Each side of a step ladder has a two-link spreader that folds upward and must lock when pressed down; this is the front link on the left, 20,000 a year. Its datum is a pin in the front rail, level with a pin in the rear rail 578 mm away, and the knee must come to rest 2.5 mm below the line between them. The rear link is as long between pins, 20 mm wide and 3 mm thick, and lies outside this one with a 2 mm washer between. Both of this link's pins have 5 mm ends that are fixed in it. The spreader pulls with up to 165 N, and a knock on the ladder may push it with about 55 N.

The link has to carry a small pull and also stop the knee, and a lip along its upper edge can do the second job without an extra piece. A constant lip calls for an extrusion: 6061-T6, sawn square and drilled in a jig.

The holes are 5.1 mm and 289 mm apart. The link runs on 80 mm past the knee, where the lip reaches over the rear link. The lip stands 9 mm out from the inner face, enough to cover the washer gap and the whole thickness of the rear link.

At rest the two links are about 1° out of line. The underside of the lip is therefore 11.4 mm above the pin line, not 10 mm, so that its tip lands on the rear link's edge just as the knee is 2.5 mm down. The long overrun keeps the stop force from a knock small: 55 N x 2.5 mm / 80 mm = 1.7 N. The hand that presses the knee down loads the stop far more: 100 N on the knee gives 100 N x 289 mm / (2 x 80 mm) = 181 N. This acts about 3.5 mm out from the web. If 5 mm of the lip's length shares it, the 2 mm lip bends with 6 x 181 N x 3.5 mm / (5 mm x (2 mm)²) = 190 MPa, under the 240 MPa yield strength of 6061-T6.

The part in CadQuery (millimetres):

```python
"""Left front link, stood on end: the front pin's axis meets the inner face at the origin, z runs to the knee, y is up in use, x points outward."""

from math import asin, cos, hypot, radians, tan
import cadquery as cq

LEAN, REAR_LEAN = 15, 17.5
EDGE_R = 0.4  # least corner of an extrusion die
HINGE_HEIGHT, HINGE_BACK = 1962, 13  # HINGE_BACK lies behind the front rails
REAR_PINS = 17  # from the back of the rear rails to hinge and spreader pins
SPREADER_HEIGHT, FRONT_PIN = 1065, 40  # FRONT_PIN lies forward of the front rail's back
LINK_WIDTH, LINK_LIP, LINK_OVERRUN = 20, 9, 80  # the lip runs on past the knee and stops it
LINK_T, LINK_LIP_T = 3, 2
PAST_CENTRE = 2.5  # the locked knee lies so far under the line of the rail pins
TAIL_HOLE = 5.1
HOLE_DEPTH = 9  # well through the link's web


def pin_reach(lean, x, hinge_x):
    """How far forward of the hinge a spreader pin lies, x and hinge_x in front of the leaning frame's back."""
    return (x - hinge_x) / cos(radians(lean)) - (HINGE_HEIGHT - SPREADER_HEIGHT) * tan(radians(lean))


PIN_A = pin_reach(-LEAN, FRONT_PIN, -HINGE_BACK)
PIN_B = pin_reach(REAR_LEAN, REAR_PINS, REAR_PINS)
LINK = hypot((PIN_A - PIN_B) / 2, PAST_CENTRE)
LOCK = 2 * asin(PAST_CENTRE / LINK)
LIP_UNDER = LINK_WIDTH / 2 / cos(LOCK) + LINK_OVERRUN * tan(LOCK)  # the lip's tip lands on the rear link

low, top = -LINK_WIDTH / 2, LIP_UNDER + LINK_LIP_T
link_section = [(0, low), (LINK_T, low), (LINK_T, LIP_UNDER), (LINK_LIP, LIP_UNDER), (LINK_LIP, top), (0, top)]

bar = (
    cq.Workplane("XY", origin=(0, 0, -LINK_WIDTH / 2))
    .polyline(link_section)
    .close()
    .extrude(LINK_WIDTH / 2 + LINK + LINK_OVERRUN)
    .edges("|Z")
    .fillet(EDGE_R)
)

holes = (
    cq.Workplane("YZ", origin=(LINK_T, 0, 0))
    .pushPoints([(0, 0), (0, LINK)])
    .circle(TAIL_HOLE / 2)
    .extrude(-HOLE_DEPTH)
)

result = bar.cut(holes)
```
